This is the floor of a drone's electronics bay, and it also joins the two halves of the axle. Datum: the centre, x along the axle, y to the rear.

- Axle blocks above, 28 x 34 mm, centred at x = ±41, with 2.2 mm screws 9 mm either side in x and 13.5 in y.
- Speed controller, 38 mm square, M3 screws at (±15.25, 3 ±15.25). It has hot parts underneath.
- Computer, 65 x 30 mm, M2 screws at (±29, -32.5 ±11.5).
- Cargo cradle below, M2 screws at (±46, ±25).
- Frame blocks stand from x = ±55.3 outward.
- Loads: 670 N of pull along x in a landing, with 110 N downward from the cargo.
- Bare boards sit 4 mm above it, so it must not conduct.
- Five a year.

Five plates a year with many holes suit routing from sheet. PA6-GF30 insulates the boards and is stiff for a plastic, so 1.5 mm is enough.

The outline is 110 x 96 mm with cut corners, stopping 0.3 mm short of the frame blocks. Three openings lie along the middle: 22 x 26 mm under the controller's hot parts, 48 x 16 under the computer, and 56 x 14 at the rear, under the leads. They leave 40 mm of width at the centre line, so 670 N gives 670 / (40 × 1.5) = 11 MPa.

The cargo's screws sit about 12 mm from the nearest block screws, so its 110 N goes almost straight into the blocks instead of bending the thin middle. A 12 x 22 mm window between each block's screws saves mass where the block itself stiffens the plate. A row of three spare 2.4 mm holes runs beside each block.

The model, in FreeCAD:

```python
"""Lower plate."""

import FreeCAD as App
import Part
from FreeCAD import Vector

PLATE_T = 1.5
PLATE_L = 110
PLATE_W = 96
PLATE_SIDE, PLATE_END = 72, 58  # the straight edges between the cut corners
BLOCK_L = 28
BLOCK_X = PLATE_L / 2 - BLOCK_L / 2
BLOCK_SCREWS = [(x, y) for x in (-9, 9) for y in (-13.5, 13.5)]
SPARE_HOLE_D, SPARE_HOLES = 2.4, [(x, y) for x in (-21, 21) for y in (-19, 0, 19)]  # a row beside each block
BLOCK_WINDOW = (12, 22)  # between a block's screws
VENTS = [((22, 26), (0, 3)), ((48, 16), (0, -33)), ((56, 14), (0, 34))]  # size and place, under speed controller, computer and leads
ESC_Y = 3
ESC_HOLES = [(x, y) for x in (-15.25, 15.25) for y in (-15.25, 15.25)]  # 30.5 mm stack pattern, M3
COMPUTER_Y = -32.5
COMPUTER_HOLES = [(x, y) for x in (-29, 29) for y in (-11.5, 11.5)]
CRADLE_BOLTS = [(x, y) for x in (-46, 46) for y in (-25, 25)]
M2_HOLE = 2.2
M3_HOLE = 3.2
TAPPER_HOLE = 2.4


def shifted(points, dx, dy):
    return [(x + dx, y + dy) for x, y in points]


def round_corners(shape, radius):
    return shape.makeFillet(radius, [e for e in shape.Edges if e.BoundBox.ZLength > PLATE_T / 2])


holes = [(M2_HOLE, shifted(COMPUTER_HOLES, 0, COMPUTER_Y) + CRADLE_BOLTS), (M3_HOLE, shifted(ESC_HOLES, 0, ESC_Y))]
windows = VENTS

side = [(PLATE_SIDE / 2, -PLATE_W / 2), (PLATE_L / 2, -PLATE_END / 2), (PLATE_L / 2, PLATE_END / 2), (PLATE_SIDE / 2, PLATE_W / 2)]
outline = [Vector(x, y, 0) for x, y in side + [(-x, -y) for x, y in side]]
plate = Part.Face(Part.makePolygon(outline + outline[:1])).extrude(Vector(0, 0, PLATE_T))
plate = round_corners(plate, 8)

cutters = []
for d, places in [(TAPPER_HOLE, shifted(BLOCK_SCREWS, BLOCK_X, 0) + shifted(BLOCK_SCREWS, -BLOCK_X, 0)), (SPARE_HOLE_D, SPARE_HOLES), *holes]:
    for x, y in places:
        cutters.append(Part.makeCylinder(d / 2, PLATE_T, Vector(x, y, 0)))
for (length, width), (x, y) in [(BLOCK_WINDOW, (BLOCK_X, 0)), (BLOCK_WINDOW, (-BLOCK_X, 0)), *windows]:
    window = Part.makeBox(length, width, PLATE_T, Vector(x - length / 2, y - width / 2, 0))
    cutters.append(round_corners(window, 4))

result = plate.cut(cutters)
Part.show(result)
```
